The fixed core of an outrunner motor that drives an aircraft propeller. It joins stator and bearings to the pod below. Heights are from the pod's top face.

- Pod: 3 mm deck with a 23.1 mm bore; four M4 x 8 screws from below on a 32 mm circle.
- Stator: 24 mm bore, bonded, from 6 to 21 up. Its windings hang down to 3.5 and leave a 44 mm circle free inside.
- Two 698 bearings, 19 mm outside and 6 wide, from 1 to 7 and from 18.5 to 24.5 up, held by their outer rings.
- Loads: 80 N upward, which reaches the lower bearing; 2.2 N m of motor torque; 3.1 N m of rocking moment that reverses with every turn.
- Runs in rain and at 40 °C.
- Rotor and stator must stay concentric.
- 2,000 a year.

Everything here is round about one axis, so it is turned from 6061 bar, and only the four M4 holes follow in a jig.

The flange is 41 mm across, which fits inside the windings' 44 mm circle and leaves 2.5 mm of metal outside the threads. It is 5 thick, just what an M4 x 8 screw has left after a 3 mm deck. A 26 mm step on top stops the stator at its height. Below, a 23 mm pilot centres the motor in the pod.

The sleeve is 23.95 outside for the bonded stator and 18.99 inside for the bearings, which are a light press. Between the seats the bore narrows to 17, so each bearing has a 1 mm shoulder. The propeller's 80 N pulls the lower bearing up against its own, so the press fit needn't hold it.

The bearings' centres are 17.5 apart, so the rocking moment loads each with 3.1 / 0.0175 = 177 N.

That load goes round the outer rings, and the press alone won't keep them from creeping and wearing their seats. It is only 0.01, and across 19 mm aluminium outgrows steel by 0.00022 per degree, so it is gone at 65 °C; a bearing at its lower limit, 0.009 under size, is loose at 40 °C already. Both outer rings are therefore set in bearing retaining compound rated for 150 °C when they are pressed in. It goes on the rings and not in the seats, so that the surplus is scraped off at the seat's mouth, where it can be wiped away, and isn't pushed in toward the balls.

CAD program (build123d, mm):

```python
"""Motor base. z = 0 is 13.5 below the pod's top face."""

from build123d import *

TIGHT = 0.02  # the bearing seats are half of this under size
POD_TOP = 13.5
STATOR_BORE = 24
STATOR_Z = 19.5
BASE_D, BASE_HEIGHT, BASE_PILOT_D, BASE_PILOT, BASE_STEP_D, BASE_CIRCLE = 41, 5, 23, 2, 26, 32
BEARING_D = 19
BEARING_WIDTH = 6
BEARING_ZS = (14.5, 32)


def half_section(points):
    """A sketch of (diameter, z) points, to be revolved about z."""
    with BuildSketch(Plane.XZ) as sketch:
        with BuildLine():
            Polyline([(d / 2, z) for d, z in points], close=True)
        make_face()
    return sketch.sketch


BASE_BOTTOM, BASE_TOP = POD_TOP - BASE_PILOT, BEARING_ZS[1] + BEARING_WIDTH
BASE_OUTSIDE = [(BASE_PILOT_D - 0.8, BASE_BOTTOM), (BASE_PILOT_D, BASE_BOTTOM + 0.4), (BASE_PILOT_D, POD_TOP), (BASE_D, POD_TOP), (BASE_D, POD_TOP + BASE_HEIGHT),
                (BASE_STEP_D, POD_TOP + BASE_HEIGHT), (BASE_STEP_D, STATOR_Z), (STATOR_BORE - 0.05, STATOR_Z), (STATOR_BORE - 0.05, BASE_TOP - 0.5), (STATOR_BORE - 1, BASE_TOP)]
BASE_SEAT = BEARING_D - TIGHT / 2  # the outer rings are pressed in with retaining compound, which holds them when the press is lost to heat
BASE_INSIDE = [(BASE_SEAT + 0.8, BASE_BOTTOM), (BASE_SEAT, BASE_BOTTOM + 0.4), (BASE_SEAT, BEARING_ZS[0] + BEARING_WIDTH), (BEARING_D - 2, BEARING_ZS[0] + BEARING_WIDTH),
               (BEARING_D - 2, BEARING_ZS[1]), (BASE_SEAT, BEARING_ZS[1]), (BASE_SEAT, BASE_TOP - 0.3), (BASE_SEAT + 0.6, BASE_TOP)]

with BuildPart() as part:
    revolve(half_section(BASE_OUTSIDE + BASE_INSIDE[::-1]), Axis.Z)
    with Locations((0, 0, POD_TOP + BASE_HEIGHT)), PolarLocations(BASE_CIRCLE / 2, 4, 45):
        Hole(4 / 2, BASE_HEIGHT)  # M4

result = part.part
```
